Caps get lost in fields. This part keeps a spray tank's filler cap on the drone when it is unscrewed, and it must go on without tools or extra fixings. 500 a year.

Datum: the neck's axis, with heights measured from the closed cap's lower rim.
- Neck: 92 mm diameter. Its thread, 98 mm across, starts 1.8 mm above the datum; the tank's deck is 6 mm below the datum.
- Cap: 105 mm across and 19 mm high. On top stands a 10 mm knob with a neck of 8.4 mm diameter and 2.5 mm height, right at the cap's surface. Round it, between the radii of 33 and 37 mm, stand three grip ridges, 1.2 mm high and 60° long, with gaps of 60°; one gap is at the front when the cap is closed.

The cap takes more than two turns to come off, and the tether must not wind up. It then hangs at the front of the tank. Gloved hands will pull on it. It sees sun, pesticide and fertiliser all season.

Stretch can do the fastening, so one piece of 2 mm EPDM sheet is enough. It is cut flat from part-cured sheet as a ring, a strap and an eye, then fully cured over a form so that it stands round the closed cap by itself.

The ring's bore is 85 mm and its outside diameter 120 mm. It stretches 15% to pass the 98 mm thread, then grips the 92 mm neck below it. At 2 mm thick it lies between the cap's rim and the deck with room to spare.

The strap is 16 mm wide and rises 12 mm clear of the cap's side, so that its bends, of 3 mm inner radius, begin 1.5 mm outside the ring's edge.

The eye is 8.8 mm and is pushed over the cap's knob. On the 8.4 mm neck it is loose, and 2 mm of rubber in a 2.5 mm groove isn't pinched, so the knob turns freely inside it. The strap, though, lies flat on the cap: after some 16° of turning, the blunt end of a grip ridge meets its edge and pushes it round. Before the tether is made, the cap's designer is asked to turn the ridges into grooves, 1.2 mm deep, which pass under the strap.

Nor does the eye stand a gloved pull on a 10 mm knob. Such a knob is only 0.6 mm wider a side, and rubber of 4 MPa squeezes it with about 16 N as it passes, so a pull of that order along the knob takes the eye off. The cap's designer is therefore also asked for a 14 mm knob on the same neck, which raises the squeeze to about 100 N. The eye then stretches 59% as it is worked on, one side first, and EPDM bears that.

The ring must hold as well as the eye. Once the cap is off, only the thread holds it down, and by the same sum a ring 7.4 mm wide with a 90 mm bore would squeeze the thread with only about 31 N as it passes. An upward pull of that order would take tether and cap off together. With its 85 mm bore and a width of 17.5 mm, the ring squeezes the thread with about 107 N. A pull on the strap lifts one side first, so the first tethers must be pulled at both ends with gloves on before the rest are cut.

The part in FreeCAD (millimetres):

```python
"""Cap tether. A ring that is stretched over the neck, a strap up the front and an eye on the cap's knob.

The neck's axis is z, and the front is -y. z = 0 is the ring's underside, 2 mm below the closed cap's lower rim.
CAP_Z holds the heights of the cap's rim and top on the drone; only their difference counts here."""

import FreeCAD as App
import Part
from FreeCAD import Vector

FILLER_D = 92
CAP_R = 52.5
CAP_Z = (326, 345)
TETHER_W = 16
TETHER_T = 2
KNOB_NECK = 8.4

TETHER_RING, TETHER_GRIP, TETHER_BEND, TETHER_EYE = 60, FILLER_D - 7, 3, KNOB_NECK + 0.4  # a wide, tight ring, which a gloved pull doesn't lift over the thread
TETHER_OUT = CAP_R + 9 + TETHER_T + TETHER_BEND  # the bends begin outside the ring's edge
TETHER_H = CAP_Z[1] - CAP_Z[0] + 2 * TETHER_T

t, r, out = TETHER_T, TETHER_BEND, TETHER_OUT
points = [(-40, 0), (-out, 0), (-out, TETHER_H), (0, TETHER_H), (0, TETHER_H - t), (t - out, TETHER_H - t), (t - out, t), (-40, t), (-40, 0)]
profile = Part.makePolygon([Vector(-TETHER_W / 2, y, z) for y, z in points])
strap = Part.Face(profile).extrude(Vector(TETHER_W, 0, 0))
for y, radius in ((-out, r + t), (t - out, r)):
    bends = [e for e in strap.Edges if abs(e.CenterOfMass.y - y) < 0.01 and abs(e.Length - TETHER_W) < 0.01]
    strap = strap.makeFillet(radius, bends)

top = Vector(0, 0, TETHER_H - t)
part = strap.multiFuse([Part.makeCylinder(TETHER_RING, t), Part.makeCylinder(TETHER_W / 2 + 1, t, top)])
part = part.cut(Part.makeCylinder(TETHER_GRIP / 2, t))
part = part.cut(Part.makeCylinder(TETHER_EYE / 2, t, top))

result = part.removeSplitter()
Part.show(result)
```
